A tall cabinet stands in front of a skirting board, so its distance from the wall varies. Two of these tie its top panel to the masonry; 40,000 a year.

Depths are from the rear edge of the top panel, heights from that panel's underside, in mm.
- Two pan-head screws, 4.2 across, enter the panel from below, 25 and 50 in from its rear edge.
- A 3 mm back panel lies behind that edge. The wall is 0 to 25 beyond the back panel.
- The part goes out through a 40 mm round hole in the back, centred 14 below the underside.
- One 4.2 screw goes into the wall, 20 below the underside, driven from inside the cabinet.
- Each part holds a forward pull of 100 N.
- It must suit any gap in the range without spare pieces, and be set by the buyer with a screwdriver.

An angle with a slot in its upper leg covers the whole range. With the cabinet tight to the wall, the two screws are 28 and 53 mm from the wall; at the widest gap they are 53 and 78 mm. So the slot's end centres lie at 28 and 78 mm, and the leg is 88 mm long.

I use DC01 steel, 20 x 3 mm. The pull acts 18.5 mm below the leg's middle, a moment of 1,850 N·mm. Beside the 5 mm slot, 15 x 3 mm of steel takes it at 82 MPa, against a yield of about 140. At 2 mm thick it would be about 190 MPa.

The wall leg is 30 mm long, with its 5 mm hole 20 mm down. At 20 mm wide, with 4 mm corners, it passes the 40 mm hole with over 2 mm to spare. The bend has a 3 mm inner radius.

The quantity suits a progressive die, then tumbling and zinc plating. Only the screws' clamping holds the slot, so a slip is possible, up to its end.

The model, in CadQuery:

```python
"""Wall bracket. Its outer faces lie on z = 0 (the top) and y = 0 (the wall)."""

import cadquery as cq

BACK_T = 3
REACH = 25
BRACKET_T = 3
BRACKET_R = 3
BRACKET_W = 20
BRACKET_CORNER = 4
BRACKET_HOLE = 5
BRACKET_SCREW_IN, BRACKET_PITCH, BRACKET_END, WALL_HOLE_AT = 25, 25, 10, 20
SLOT_FROM, SLOT_L = BACK_T + BRACKET_SCREW_IN, BRACKET_PITCH + REACH
TOP_LEG, WALL_LEG = SLOT_FROM + SLOT_L + BRACKET_END, WALL_HOLE_AT + BRACKET_END

bracket = (
    cq.Workplane("YZ")
    .polyline([(0, 0), (-TOP_LEG, 0), (-TOP_LEG, -BRACKET_T), (-BRACKET_T, -BRACKET_T), (-BRACKET_T, -WALL_LEG), (0, -WALL_LEG)])
    .close()
    .extrude(BRACKET_W / 2, both=True)
    .edges(cq.selectors.NearestToPointSelector((0, -BRACKET_T, -BRACKET_T)))
    .fillet(BRACKET_R)
    .edges("|X and >Y and >Z")
    .fillet(BRACKET_R + BRACKET_T)
    .edges("(|Z and <Y) or (|Y and <Z)")
    .fillet(BRACKET_CORNER)
)

slot = (
    cq.Workplane("XY")
    .center(0, -SLOT_FROM - SLOT_L / 2)
    .slot2D(SLOT_L + BRACKET_HOLE, BRACKET_HOLE, 90)
    .extrude(-BRACKET_T)
)
wall_hole = (
    cq.Workplane("XZ")
    .center(0, -WALL_HOLE_AT)
    .circle(BRACKET_HOLE / 2)
    .extrude(BRACKET_T)
)

result = bracket.cut(slot).cut(wall_hole)
```
